- Job: take the torque of a motor in a sealed box through the hull's wall to the first gear of a pool robot's track drive.
- All places along the axis count from the track frame's inner face, u = 0, outward positive (mm).
- Motor end: a steel hexagon, 15 across flats, from u = -40 to -29.5. Its axis may be slightly out of line with the frame.
- Hull: a hole of Ø24 through a wall from u = -27 to -23.
- Driven gear: 26 teeth, module 1.5, 20°, no profile shift, u = -18.5 to -6.5; its axis is 33 away.
- Frame: a plain bush from u = -6 to 5, bore 14.05 at the inner end, widening to 14.3.
- 0.55 N m at 250 rpm, both ways; 1.1 N m in a jam.
- Wet, with sand. No gear cutting at the maker.
- Two per robot, 40,000 a year.

A distance of 33 mm to a gear of 26 teeth leaves 18 teeth for this one. That is just enough to avoid undercut without a shift. In a jam the tooth force is 1.1 N m / 13.5 mm = 81 N, which is easy for moulded acetal on a face of 12 mm.

The real problem is alignment. If the pinion sat tightly on the motor, the box would fight the frame. The bush holds it beside the gear, through a journal of 13.8 mm, while the motor's hexagon turns it in a loose socket and steadies the hub's far end. The bush can't do that alone: the journal tapers to 13.6 mm where the bush widens, which would let the pinion tilt by nearly 3°. The hexagon stops it after about 0.15 mm at the socket's floor, and so carries about a quarter of the tooth force, 6.5 mm / 23.5 mm. The same looseness in the bush lets the pinion tilt a little, and not bind, when motor and frame are out of line. The socket is 15.5 mm across flats at its mouth and 15.3 at its floor, and a bevelled mouth finds the hexagon at assembly.

A long hub carries the socket through the hull. At Ø22.6 it clears the hole by at least 0.7 mm all round, and at the socket's corners about 2 mm of wall is left.

Behind the socket the hub is hollow, and so is the journal, which keeps the walls even for moulding. Between bush and motor hexagon the pinion has 0.8 mm of end play.

The model, in build123d:

```python
"""Motor pinion. Its hub reaches through the hull and floats on the dog, which takes up what motor and frame stand out of line; its bush keeps it there."""

import math
from build123d import *

DRAFT, CORE_DRAFT = 0.75, 0.6
WALL = 2.5


def polar(r, angle, centre=(0, 0)):
    return (centre[0] + r * math.cos(math.radians(angle)), centre[1] + r * math.sin(math.radians(angle)))


def lean(height, draft=DRAFT):
    return height * math.tan(math.radians(draft))


FRAME_X = 156
FRAME_T = 3.5
MODULE = 1.5
BACKLASH = 0.3
MOTOR_PINION_TEETH = 18
TRANSFER_FROM = -18.5
TRANSFER_TO = -6.5
JOURNAL_D = 14
DOG_HEX = 15
DOG_PLAY = 0.5
MOTOR_HUB_D = 22.6
DRIVE_SHAFT_TO = 126.5
SOCKET_DEPTH = 10


def disc(d):
    return Face(Wire.make_circle(d / 2))


def figure(*points):
    face = Face(Wire.make_polygon(points))
    return face if face.normal_at().Z > 0 else -face


def hexagon(flats):
    return figure(*[polar(flats / math.sqrt(3), 60 * k) for k in range(6)])


def drawn(outline, start, end, draft=DRAFT):
    """The outline drawn from height start to end, narrowing by the draft."""
    base = outline.translate((0, 0, start))
    if not draft:
        return Solid.extrude(base, (0, 0, end - start))
    tip = base.outer_wire().offset_2d(-lean(abs(end - start), draft), kind=Kind.INTERSECTION)
    return Solid.make_loft([base.outer_wire(), tip.translate((0, 0, end - start))], ruled=True)


def pad(outline, start, end, at=((0, 0),), on=Plane.XY, draft=DRAFT, mode=Mode.ADD):
    """A drafted extrusion at each place (x, y or x, y, turn) on the plane."""
    solid = drawn(outline, start, end, draft)
    add([solid.moved(on.location * Location((p[0], p[1], 0), p[2] if len(p) > 2 else 0)) for p in at], mode=mode)


def pocket(outline, start, end, at=((0, 0),), on=Plane.XY, draft=DRAFT):
    pad(outline, start, end, at, on, draft, Mode.SUBTRACT)


def gear_outline(teeth, shift, thin, tip, root):
    """Involute teeth, one centred on +x; thin is taken off each flank."""
    pitch_r, angle = MODULE * teeth / 2, math.radians(20)
    base_r, involute = pitch_r * math.cos(angle), lambda a: math.tan(a) - a
    half = (math.pi / 4 + shift * math.tan(angle)) * MODULE / pitch_r - thin / pitch_r
    flank = lambda r: math.degrees(half + involute(angle) - involute(math.acos(min(base_r / r, 1))))
    low = max(root, base_r)
    mid, edges = (low + tip) / 2, []
    for a in (360 * k / teeth for k in range(teeth)):
        up, down = ([polar(r, a + way * flank(r)) for r in (low, mid, tip)] for way in (-1, 1))
        feet = [polar(root, a + way * flank(low)) for way in (-1, 1)]
        edges += [Edge.make_line(feet[0], up[0])] if low > root else []
        edges += [Edge.make_three_point_arc(*up), Edge.make_line(up[2], down[2]), Edge.make_three_point_arc(*down[::-1])]
        edges += [Edge.make_line(down[0], feet[1])] if low > root else []
        edges.append(Edge.make_line(feet[1], polar(root, a + 360 / teeth - flank(low))))
    return Wire(edges)


def gear(teeth, shift, start, end, inner=False):
    """Moulded teeth with their draft; inner gives the room inside a ring gear."""
    r, d = MODULE * (teeth / 2 + shift), lean(abs(end - start), CORE_DRAFT)
    thin, tip, root = (-BACKLASH / 4 - d, r + 1.25 * MODULE + d, r - 0.9 * MODULE + d) if inner else (BACKLASH / 4, r + MODULE, r - 1.25 * MODULE)
    return Solid.make_loft([gear_outline(teeth, shift, thin + k, tip - k, root - k).translate((0, 0, z)) for k, z in ((0, start), (d, end))], ruled=True)


SOCKET_FLOOR = DRIVE_SHAFT_TO - FRAME_X + 0.3

mouth = SOCKET_FLOOR - SOCKET_DEPTH
with BuildPart() as p:
    add(gear(MOTOR_PINION_TEETH, 0, TRANSFER_FROM, TRANSFER_TO))
    pad(disc(MOTOR_HUB_D), TRANSFER_FROM, mouth, draft=CORE_DRAFT)
    pad(disc(JOURNAL_D - 0.2), TRANSFER_TO, FRAME_T, draft=CORE_DRAFT)
    pocket(hexagon(DOG_HEX + DOG_PLAY), mouth, SOCKET_FLOOR, draft=CORE_DRAFT)
    pocket(hexagon(DOG_HEX + DOG_PLAY + 1), mouth, mouth + 0.6, draft=41)
    pocket(disc(DOG_HEX), SOCKET_FLOOR, TRANSFER_TO - WALL, draft=CORE_DRAFT)
    pocket(disc(8.6), FRAME_T, TRANSFER_TO)

result = p.part
```
